Design the panel that closes the connector box at the back of a robot's base and carries everything that plugs in there. We need 400 a year.

Datum is the centre of the box's window, x across, y toward the mounting face. The window is 156 x 112 mm in a machined face of about 200 x 160, with six M5 threads at (±86, ±63) and (0, ±63).

Outside it carries:
- a power socket at (52, 0): cut-out 35 x 86, M4 screws on 32 x 103, 12 mm deep behind the panel
- a round signal socket at (2, 42): hole 20, M3 screws on a 22.6 square
- a battery box at (−46, 0): M4 screws at y ±40, lead hole 6 at y 22

Inside it carries:
- a circuit board on M3 standoffs, 46 x 62 about (−46, 0)
- an earth screw M4 at (−28, −47)
- a cable bracket on two M4 at (±5.5, −17)

Dust must stay out, and nobody can reach behind the panel once it is on.

Since nobody can hold a nut behind the closed panel, every screw that it carries needs a thread in the panel itself. That sets the thickness: 4 mm gives an M4 thread of 0.7 pitch 5.7 turns, and M3 eight.

Mild steel S235 suits this. Aluminium would give weaker threads at the same thickness, and a separate nut plate would add pieces. The blank is laser cut flat with both socket openings, the 6 mm lead hole and six 5.5 mm screw holes. The small threads are then drilled and tapped in a jig.

The outline is 190 x 144 with 6 mm corners. It overlaps the window by 17 mm at the sides and 16 at top and bottom, so there is a continuous land. Screwed on dry, it would still let dust through, as the screws are up to 126 mm apart and a laser-cut plate isn't quite flat. A thin bead of silicone sealant therefore goes all round the land, between the window and the screws, before the panel is put on. The M5 holes sit 9 mm from the edge.

All cut-outs lie inside the window, so the sockets' rear bodies and the board don't touch the casting. The panel can be fitted out on the bench and put on as one unit.

The model, in OpenSCAD:

```openscad
// Connector panel, drawn in the frame of the base: the mounting face is Z = 0, and the outside looks toward -X.
//
// The brief's datum, the centre of the window, is at (-232, 0, 84); its x runs along +Y and its y along -Z.

$fn = 96;

BOX_REAR = -232;
WINDOW_Z = 84;
PANEL = [190, 144];
PANEL_R = 6;
PANEL_AT = [0, -WINDOW_Z];  // the back's second axis points down
PANEL_THICK = 4;
PANEL_HOLES = [172, 126];
PANEL_CLEAR = 5.5;  // M5
POWER_AT = [52, PANEL_AT[1]];
SOCKET_CUT = [35, 86];
SOCKET_CUT_R = 2;
SOCKET_HOLES = [32, 103];
SOCKET_TAP = 4;
SIGNAL_AT = [2, PANEL_AT[1] + 42];
SIGNAL_CUT = 20;
SIGNAL_HOLES = 22.6;
SIGNAL_TAP = 3;
EARTH_AT = [-28, -131];
EARTH_TAP = 4;
BATTERY_AT = [-46, PANEL_AT[1]];
BATTERY_HOLES = 80;
BATTERY_TAP = 4;
BATTERY_LEAD = 6;
BOARD_HOLES = [46, 62];
POST_TAP = 3;
BUNDLE_LOW = 60;
ANCHOR_AT = [0, -BUNDLE_LOW - 41];
ANCHOR_HOLES = 11;
ANCHOR_TAP = 4;

function corners_of(w, h) = [for (c = [[1, 1], [-1, 1], [-1, -1], [1, -1]]) [c[0] * w / 2, c[1] * h / 2]];

module rounded(size, r) {
    offset(r) square([size[0] - 2 * r, size[1] - 2 * r], center = true);
}

module holes(d, spots = [[0, 0]]) {
    for (spot = spots) translate(spot) circle(d = d);
}

module panel_outline() {
    difference() {
        translate(PANEL_AT) rounded(PANEL, PANEL_R);

        translate(PANEL_AT)
            holes(PANEL_CLEAR, concat(corners_of(PANEL_HOLES[0], PANEL_HOLES[1]),
                                     [[0, PANEL_HOLES[1] / 2], [0, -PANEL_HOLES[1] / 2]]));

        translate(POWER_AT) {
            rounded(SOCKET_CUT, SOCKET_CUT_R);
            holes(SOCKET_TAP, corners_of(SOCKET_HOLES[0], SOCKET_HOLES[1]));
        }

        translate(SIGNAL_AT) {
            holes(SIGNAL_CUT);
            holes(SIGNAL_TAP, corners_of(SIGNAL_HOLES, SIGNAL_HOLES));
        }

        translate(EARTH_AT) holes(EARTH_TAP);

        translate(BATTERY_AT) {
            holes(BATTERY_TAP, [[0, BATTERY_HOLES / 2], [0, -BATTERY_HOLES / 2]]);
            holes(BATTERY_LEAD, [[0, 22]]);
            holes(POST_TAP, corners_of(BOARD_HOLES[0], BOARD_HOLES[1]));
        }

        translate(ANCHOR_AT)
            holes(ANCHOR_TAP, [[-ANCHOR_HOLES / 2, 0], [ANCHOR_HOLES / 2, 0]]);
    }
}

translate([BOX_REAR, 0, 0])
    rotate([-90, 0, 90])
        linear_extrude(height = PANEL_THICK)
            panel_outline();
```
